A toy quadcopter must be able to fly square into a wall without its propellers touching. Each motor housing gets a removable bumper, 800,000 a year in all. Datum: rotor axis, level with the ledges on the housing that the bumper rests on; x away from the aircraft's body, z up.
- Housing: 9.15 mm across. An arm 6.2 mm wide joins it on the −x side, up to z = 2.0 mm.
- Three notches in the housing at 0° and ±90°, 2.1 mm wide, open up to z = 1.65 mm. The motor lies behind them, 3.5 mm from the axis.
- Propeller: 27 mm radius, about z = 12.5 mm; its hub ends at z = 16 mm.
- Walls may meet the bumper up to 55° to either side of x.
- A child pulls it off by hand before folding the aircraft, and clips it back on.
- About 1 N at the tip must not tip or turn it.
- No more than 0.6 g.

A complete ring round the propeller would cost weight, so this guard protects only the outward side. Two rails, 1.7 × 2.4 mm, leave the housing, curve up past the blade tip and join in a bar 44 mm from the axis. They clear the blades by more than 6 mm. For a wall at 55° the bar's corner still stands about 31 mm out, against the blade's 27 mm.

The collar's jaws wrap 128° to each side and end just short of the arm. To pass the housing each jaw springs out about 1 mm. With 1 mm thickness and some 6.5 mm of free length, that is a strain of 1.5 × 1 × 1/6.5² = 3.6 %. PP stands this repeatedly, where a stiffer plastic would crack.

A tongue 0.8 mm deep and two studs 0.5 mm deep enter the notches and resist tipping and turning. The studs have sloped flanks, so a straight pull frees them. The two-plate mould parts along the middle of the rails.

The part in build123d (millimetres):

```python
"""Guard. Two rails that curve up round the blade tip; they keep their section to the top.

The origin is on the rotor axis, 25.85 below the ledges that the guard rests on. The pod is the motor housing.
"""

from math import cos, hypot, radians, sin, tan
from build123d import *

POD_R = 4.6
LOOP_Z = (21.7, 25.85)
POD_NOTCH, STUD_Z = 2.1, (26.4, 27.45)  # width of the pod's notches; underside and top of the tongue and studs that enter them
RAIL_W, RAIL_H, RAIL_Y, RAIL_SPLAY, SPLAY_R = 1.7, 2.4, 6.3, 14, 5
GUARD_Z = LOOP_Z[1] + 0.05 + RAIL_H / 2
GUARD_KNEE, GUARD_R, GUARD_ARC, GUARD_CORNER = 17, 25.7, 80, 2.6
COLLAR_R, COLLAR_WRAP, JAW_T, WEB_T, WEB_BLEND = POD_R - 0.05, 128, 1, 1.9, 0.9
TONGUE_DEPTH, STUD_DEPTH, STUD_RAMPS = 0.8, 0.5, (32, 45)  # the studs' slopes for clipping on and for pulling off


def polar(r, angle, centre=(0, 0)):
    return centre[0] + r * cos(radians(angle)), centre[1] + r * sin(radians(angle))


def level(z):
    return Plane.XY.offset(z)


def both_sides(half):
    return half + [(-x, y) for x, y in reversed(half)]


def outline(points):
    with BuildSketch() as sketch:
        with BuildLine():
            Polyline(*points, close=True)
        make_face()
    face = sketch.face()
    return face if face.normal_at().Z > 0 else -face


def sector(r0, r1, a0, a1, centre=(0, 0)):
    with BuildSketch() as sketch:
        with BuildLine():
            for r in (r0, r1):
                ThreePointArc(*[polar(r, a, centre) for a in (a0, (a0 + a1) / 2, a1)])
            for a in (a0, a1):
                Line(polar(r0, a, centre), polar(r1, a, centre))
        make_face()
    return sketch.face()


GUARD_AXIS = Axis((GUARD_KNEE, 0, GUARD_Z + GUARD_R), (0, -1, 0))


def web_plan():
    """The arc between the rails, blended into each of them."""
    along_rail = lambda back, inward: polar(back, 180 + RAIL_SPLAY, polar(SPLAY_R - inward, 90 + RAIL_SPLAY, (GUARD_KNEE, RAIL_Y - SPLAY_R)))
    with BuildSketch() as plan:
        add(outline([along_rail(back, inward) for back, inward in ((13, 0), (9.2, 0), (9.2, RAIL_W / 2 - 0.2), (13, RAIL_W / 2 - 0.2))]))
        mirror(about=Plane.XZ)
        add(sector(3, COLLAR_R + WEB_T, -30, 30))
        fillet([v for v in plan.vertices() if abs(hypot(v.X, v.Y) - COLLAR_R - WEB_T) < 0.01 and abs(v.Y) < 3], WEB_BLEND)
    return plan.face()


with BuildSketch() as rail:
    w, h = RAIL_W / 2, RAIL_H / 2
    add(outline(both_sides([(w - 0.15, -h), (w, 0), (w - 0.15, h)])))
    fillet([v for v in rail.vertices() if abs(v.Y) > 0.1], 0.45)
knee = Plane.YZ.offset(GUARD_KNEE).shift_origin((GUARD_KNEE, RAIL_Y, GUARD_Z)) * rail.face()
splay = Axis((GUARD_KNEE, RAIL_Y - SPLAY_R, 0), (0, 0, 1))
corner = Axis((GUARD_KNEE, RAIL_Y - GUARD_CORNER, GUARD_Z), (0, 0, -1))
with BuildPart() as guard:
    revolve(knee, GUARD_AXIS, GUARD_ARC)
    revolve(knee, splay, RAIL_SPLAY)
    extrude(knee.rotate(splay, RAIL_SPLAY), GUARD_KNEE - 3.6, dir=(*polar(1, 180 + RAIL_SPLAY), 0))
    tip = [Solid.revolve(knee, 90, corner), Solid.extrude(knee.rotate(corner, 90), (0, GUARD_CORNER - RAIL_Y, 0))]
    add([part.rotate(GUARD_AXIS, GUARD_ARC) for part in tip])
    mirror(about=Plane.XZ)
    with BuildSketch(level(GUARD_Z)) as collar:  # two jaws that spring round the pod, and the web between the rails
        add(sector(3, COLLAR_R + JAW_T, -COLLAR_WRAP, COLLAR_WRAP))
        add(web_plan())
        fillet([v for v in collar.vertices() if v.X < 0 and hypot(v.X, v.Y) > COLLAR_R], 0.5)
    extrude(amount=RAIL_H / 2 - 0.02, both=True)
    with Locations((0, 0, GUARD_Z)):
        Cylinder(COLLAR_R, 2 * RAIL_H, mode=Mode.SUBTRACT)
    with BuildSketch(level(STUD_Z[0])):  # a tongue and two studs in the pod's notches
        half, tip = POD_NOTCH / 2 - 0.05, COLLAR_R - STUD_DEPTH
        on, off = ((STUD_DEPTH - 0.1) / tan(radians(a)) for a in STUD_RAMPS)
        add(outline([(-half, POD_R + 0.3), (-half, COLLAR_R - 0.1), (on - half, tip), (half - off, tip), (half, COLLAR_R - 0.1), (half, POD_R + 0.3)]))
        tip = COLLAR_R - TONGUE_DEPTH
        add(outline([(POD_R + 0.3, 0), (POD_R + 0.3, half), (tip + 0.25, half), (tip, half - 0.25), (tip, 0)]))
        mirror(about=Plane.XZ)
    extrude(amount=STUD_Z[1] - STUD_Z[0])

result = guard.part
```
